- Closes the underside of a small optical plug behind its cage, holds the latch slider in, ends its stroke and backs its spring. 200,000 a year.
- y from the plug's tip, z up from its underside in the cage.
- Space: an opening 11.9 wide in the plug's body, y 47.5 to 55, nothing below z = -1.4. The cover above it is flat at z = 0.775.
- Slider: strip 0.25 thick, its middle at z = 0.6. A frame 9.4 wide ends at y = 47.6 and must stop after 3.0 of travel; a tongue 5.0 wide runs on out of the rear.
- Spring: 2.0 across, axis x = 0, z = 1.0, from y 46.3 to 54.3; up to 4.9 N on its rear end.
- M1.6 threads in the body at x ±4.2, y 52.4; screw heads 3.2 x 1.3.
- The technician's pull, up to 11.5 N, lands on the stop.

This part is only 2.2 mm thick and has to take screw heads, a stop and a spring. I cast it in zinc: under the heads only 0.775 mm is left, and plastic that thin would creep and let the screws loosen. Nickel plating finishes it.

The top is stepped. Ahead of y = 50.6 it drops to leave the slider's frame 0.1 of play in height, and the step itself is the stop after 3.0 mm. The frame meets it on about 3.6 x 0.25 mm, so 11.5 N gives some 13 MPa. A channel 5.2 wide lets the tongue through.

A trough 2.2 wide takes the lower part of the spring and ends at y = 54.3, where a wall shares the thrust with the cover.

The screw heads sink 1.4 deep, so nothing stands below the underside. Their pockets run out through the sides. All recesses face up or down, so a plain two-part die makes it without slides.

CAD program (FreeCAD, mm):

```python
"""SFP keeper."""

import math

import FreeCAD as App
import Part
from FreeCAD import Vector

DRAFT = 0.5
PLAY = 0.1
SPRING_D = 2.0
SPRING_L = 8.0
S_W = 13.55
S_STOP = 47.5
S_L = 55.0
S_BELOW = 1.4
S_OPEN_W = 11.9
S_KEEPER_PART = 0.2
S_REAR_SCREW = (4.2, 52.4)
S_HEAD_ROOM = 1.4
S_STROKE = 3.0
S_SLIDER_T = 0.25
S_SLIDER_Z = 0.6
S_RECESS = S_SLIDER_Z + S_SLIDER_T / 2 + PLAY / 2
S_FRAME_Y = (26.8, 47.6)
S_TONGUE_W = 5.0
S_SEAT_Y = 46.3
TROUGH_W = SPRING_D + 2 * PLAY
S_TROUGH_Y = (S_SEAT_Y - PLAY, S_SEAT_Y + SPRING_L)


def block(width, y, z, taper=DRAFT):
    """A block or pocket, full size at z[0] and drafted toward z[1]."""
    height = abs(z[1] - z[0])
    inset = height * math.tan(math.radians(taper))
    dx, dy = width / 2, (y[1] - y[0]) / 2
    # a wedge narrows along its own Y, so it is turned to stand along Z
    wedge = Part.makeWedge(
        -dx, 0, -dy, -dy + inset, -dx + inset,
        dx, height, dy, dy - inset, dx - inset,
    )
    wedge.rotate(Vector(0, 0, 0), Vector(1, 0, 0), 90 if z[1] > z[0] else -90)
    wedge.translate(Vector(0, sum(y) / 2, z[0]))
    return wedge


S_INSIDE = S_OPEN_W - 2 * PLAY

# holds the slider in and stops its stroke
floor = S_RECESS - S_SLIDER_T - PLAY
keeper = (
    block(S_INSIDE, (S_STOP, S_L), (S_KEEPER_PART, -S_BELOW))
    .fuse(block(S_INSIDE, (S_STOP, S_L), (S_KEEPER_PART, S_RECESS)))
    .cut(block(S_W, (S_STOP - 1, S_FRAME_Y[1] + S_STROKE), (S_RECESS, floor), taper=0))
    .cut(block(S_TONGUE_W + 2 * PLAY, (S_STOP, S_L + 1), (S_RECESS, floor)))
    .cut(block(TROUGH_W, S_TROUGH_Y, (S_RECESS, -PLAY), taper=0))
)

x, y = S_REAR_SCREW
pocket = block(6, (y - 3.6 / 2, y + 3.6 / 2), (-S_BELOW, S_HEAD_ROOM - S_BELOW))
pocket = pocket.makeFillet(
    1.7, [e for e in pocket.Edges if abs(e.tangentAt(e.FirstParameter).z) > 0.5]
)
head_pockets = [pocket.translated(Vector(px, 0, 0)) for px in (-x - 1.2, x + 1.2)]

hole_l = S_RECESS - (S_HEAD_ROOM - S_BELOW)
screw_holes = [
    Part.makeCone(
        1.9 / 2,
        1.9 / 2 - hole_l * math.tan(math.radians(2)),
        hole_l,
        Vector(px, y, S_HEAD_ROOM - S_BELOW),
    )
    for px in (-x, x)
]

result = keeper
for tool in head_pockets + screw_holes:
    result = result.cut(tool)
result = result.removeSplitter()
Part.show(result)
```
